Housing for a steered drive wheel's gears; 150 a year. Datum: the steering axis at floor level; x along the axle.

The wheel, 230 x 77 mm, is centred on the datum, its axle at z = 115. Its side is dished, 156 mm across; in the dish the axle's flange, 100 mm across, reaches x = 21. The housing stands at +x and hangs from a flat lid at z = 290.

Inside, a 42 mm pinion on the steering axis (z = 256 to 280) drives a 136 mm wheel at x = 85. That wheel's shaft runs down in two taper bearings, 47 mm outside, between z = 190 and 248. It drives a 130 mm crown wheel on the axle, x = 93 to 114, with a 45 mm hub from x = 60 to 120. A round plate, 79 x 8 mm, on six M5 screws holds the taper bearings down against 6.2 kN of thrust. The axle has a 62 mm bearing from x = 42 and a 55 x 8 mm seal outside it. A cover with a 140 mm sealed spigot closes x = 126 and carries the axle's other bearing.

The wheel pushes up with 6.5 kN, 19.5 kN over sills. Oil-filled and vented. Lid and shaft must align within 0.025 mm.

Bearing seats at right angles, an oil room and the load path to the lid belong in one stiff body, so this is a sand casting in iron with a core. The outside parts on the plane y = 0.

A shallow tray holds the spur gears. Its underside, at z = 236, clears the tyre by 6 mm. A drum of 86 mm radius holds the crown wheel, and a snout reaches into the wheel's dish.

An oval neck of 72 x 120 mm joins them. It starts at x = 49, 10 mm beside the tyre. Over a sill its nominal stress is 19.5 kN x 85 mm / 54,400 mm³ = 30 MPa, plus 4 MPa direct. Fillets of R 8 at the tray and R 3 at the drum soften its ends.

The tray's wall is 17 mm thick, to hold M6 screws and two dowels. The dowel holes are reamed in one set-up with the shaft's bore, for alignment. The cover's bore has an 18° lead-in for its O-ring. The breather's thread sits high in the wall, above the oil.

The part in CadQuery (millimetres):

```python
"""Gear case."""

import math
import cadquery as cq

WHEEL_D = 230
WHEEL_Z = WHEEL_D / 2
SPUR_M, MOTOR_TEETH, SPUR_TEETH = 2, 19, 66
LAY_X = SPUR_M * (MOTOR_TEETH + SPUR_TEETH) / 2
TRAY_X, TRAY_R, TRAY_WALL = 30, 88, 17
SHIM, CUP_Z = 0.5, (190, 248)  # shims behind both pinion cups and at the crown's hub set the bevel mesh
TRAY_Z, TRAY_FLOOR, PAD_Z = (236, 290), 250, CUP_Z[1] + SHIM
RETAINER_THREAD = 14
CASE_X, DRUM_R, DRUM_ROOM = (24, 126), 86, (60, 68)
CASE_NECK, CASE_NECK_FILLETS = (72, 120), (3, 8)  # the oval neck carries the wheel's load and pull up to the tray; its fillets at drum and tray
BREATHER_ANGLE, BREATHER_Z = 210, 280  # in the tray's wall, above the oil and away from the spur wheel's splash
WHEEL_BORES = [(140, 117), (61.98, 42), (55, CASE_X[0])]  # diameter, x of its floor
SEAL_LEAD_IN, SEAL_LEAD_IN_ANGLE = 2.5, 18  # ISO 3601-2: the mouth is wider than the fitted O-ring, and its edges are stoned round
SEAL_MOUTH_D = WHEEL_BORES[0][0] + 2 * SEAL_LEAD_IN * math.tan(math.radians(SEAL_LEAD_IN_ANGLE))
LAY_BORES = [(80, PAD_Z), (46.98, CUP_Z[0] - SHIM), (40, 176)]  # diameter, z of its floor
GATE_PAD_Z = 32
SIDES = (1, -1)


def polar(r, angle, about=(0, 0)):
    return about[0] + r * math.cos(math.radians(angle)), about[1] + r * math.sin(math.radians(angle))


def bolt_circle(d, count, start=0, about=(0, 0)):
    return [polar(d / 2, start + 360 * k / count, about) for k in range(count)]


def turned(corners):
    """A solid revolved about the wheel's axis, from corners (x, radius) or (x, radius, fillet radius)."""
    points = [c[:2] for c in corners]
    profile = cq.Sketch().polygon([*points, points[0]])
    for x, r, fillet in [c for c in corners if len(c) > 2]:
        profile = profile.vertices(cq.selectors.NearestToPointSelector((x, r, 0))).fillet(fillet).reset()
    return cq.Workplane("XY", origin=(0, 0, WHEEL_Z)).placeSketch(profile).revolve(360, (0, 0, 0), (1, 0, 0))


COVER_HOLES = bolt_circle(156, 6)
BREATHER, BREATHER_WAY = (*polar(TRAY_R + 1, BREATHER_ANGLE, (TRAY_X, 0)), BREATHER_Z), (*polar(1, BREATHER_ANGLE), 0)
RETAINER_HOLES = bolt_circle(62, 6, 0, (LAY_X, 0))
CASE_LID_HOLES = [polar(79.5, a, (LAY_X, 0)) for a in (-90, -45, 0, 45, 90)] + [polar(79.5, a, (TRAY_X, 0)) for a in (120, 180, 240)]
CASE_DOWELS = [polar(79.5, s * 67.5, (LAY_X, 0)) for s in SIDES]


def tray(z, r, height):
    return cq.Workplane("XY", origin=((TRAY_X + LAY_X) / 2, 0, z)).slot2D(LAY_X - TRAY_X + 2 * r, 2 * r).extrude(height)


def gear_case_body():
    """The outside of the casting: bevel drum, neck and spur tray. It parts on y = 0."""
    near, far = CASE_X
    top = TRAY_Z[1]
    tray_section = (
        cq.Workplane("YZ")
        .polyline([(0, TRAY_Z[0]), (TRAY_R + 1, TRAY_Z[0] + 2), (TRAY_R + 1, top), (-TRAY_R - 1, top), (-TRAY_R - 1, TRAY_Z[0] + 2)])
        .close()
        .extrude(200, both=True)
    )
    drum = turned([(20, 0), (20, 40.5), (42, 44, 4), (45, DRUM_R, 5), (far, DRUM_R), (far, 0)]).intersect(
        cq.Workplane("XY", origin=(near, 0, 0)).box(far - near, 180, TRAY_Z[0], centered=(False, True, False))
    )
    neck = (
        cq.Workplane("XY", origin=(LAY_X, 0, WHEEL_Z))
        .ellipse(CASE_NECK[0] / 2, CASE_NECK[1] / 2)
        .extrude(TRAY_FLOOR - WHEEL_Z)
    )
    body = tray(TRAY_Z[0] - 1, TRAY_R, top + 2 - TRAY_Z[0]).intersect(tray_section).union(drum).union(neck)
    u, v = CASE_NECK[0] / 2 + 2, CASE_NECK[1] / 2 + 2
    root_heights = [(WHEEL_Z + 50, WHEEL_Z + DRUM_R + 1), (TRAY_Z[0] - 1, TRAY_Z[0] + 3)]
    for (low, high), r in zip(root_heights, CASE_NECK_FILLETS):
        root = cq.selectors.BoxSelector((LAY_X - u, -v, low), (LAY_X + u, v, high), boundingbox=True)
        body = body.edges(root).fillet(r)
    return body


def gear_case_room(reach):
    """What the core leaves hollow; reach carries it out of the three mouths."""
    spur_room = tray(TRAY_FLOOR, TRAY_R - TRAY_WALL, TRAY_Z[1] - TRAY_FLOOR + reach).faces("<Z").edges().fillet(4)
    drum_room = turned([
        (CASE_X[0] - reach, 0),
        (CASE_X[0] - reach, 24),
        (DRUM_ROOM[0], 24),
        (DRUM_ROOM[0], DRUM_ROOM[1], 5),
        (CASE_X[1] + reach, DRUM_ROOM[1]),
        (CASE_X[1] + reach, 0),
    ])
    lay_room = cq.Workplane("XY", origin=(LAY_X, 0, 170)).circle(34 / 2).extrude(85)
    return spur_room.union(drum_room).union(lay_room)


case = gear_case_body().cut(gear_case_room(1))

for d, x in WHEEL_BORES:
    case = case.cut(cq.Workplane("YZ", origin=(x, 0, WHEEL_Z)).circle(d / 2).extrude(CASE_X[1] - x))
case = case.cut(
    cq.Workplane(
        obj=cq.Solid.makeCone(
            SEAL_MOUTH_D / 2, WHEEL_BORES[0][0] / 2, SEAL_LEAD_IN, cq.Vector(CASE_X[1], 0, WHEEL_Z), cq.Vector(-1, 0, 0)
        )
    )
)
for d, z in LAY_BORES:
    case = case.cut(cq.Workplane("XY", origin=(LAY_X, 0, z)).circle(d / 2).extrude(TRAY_Z[1] - z))

# where the ingate is milled off
case = case.cut(
    cq.Workplane("XY", origin=(CASE_X[0], 0, 0)).box(CASE_X[1] - CASE_X[0], DRUM_R, GATE_PAD_Z, centered=(False, True, False))
)

tray_top = (0, 0, TRAY_Z[1])
case = (
    case.cut(cq.Workplane("XY", origin=tray_top).pushPoints(CASE_LID_HOLES).circle(6 / 2).extrude(-16))
    .cut(cq.Workplane("XY", origin=tray_top).pushPoints(CASE_DOWELS).circle(5 / 2).extrude(-12))
    .cut(cq.Workplane("XY", origin=(0, 0, PAD_Z)).pushPoints(RETAINER_HOLES).circle(5 / 2).extrude(-RETAINER_THREAD))
    .cut(cq.Workplane("YZ", origin=(CASE_X[1], 0, WHEEL_Z)).pushPoints(COVER_HOLES).circle(6 / 2).extrude(-15))
    .cut(cq.Workplane(cq.Plane(BREATHER, (0, 0, 1), BREATHER_WAY)).circle(10 / 2).extrude(-(TRAY_WALL + 2)))
)

result = case
```
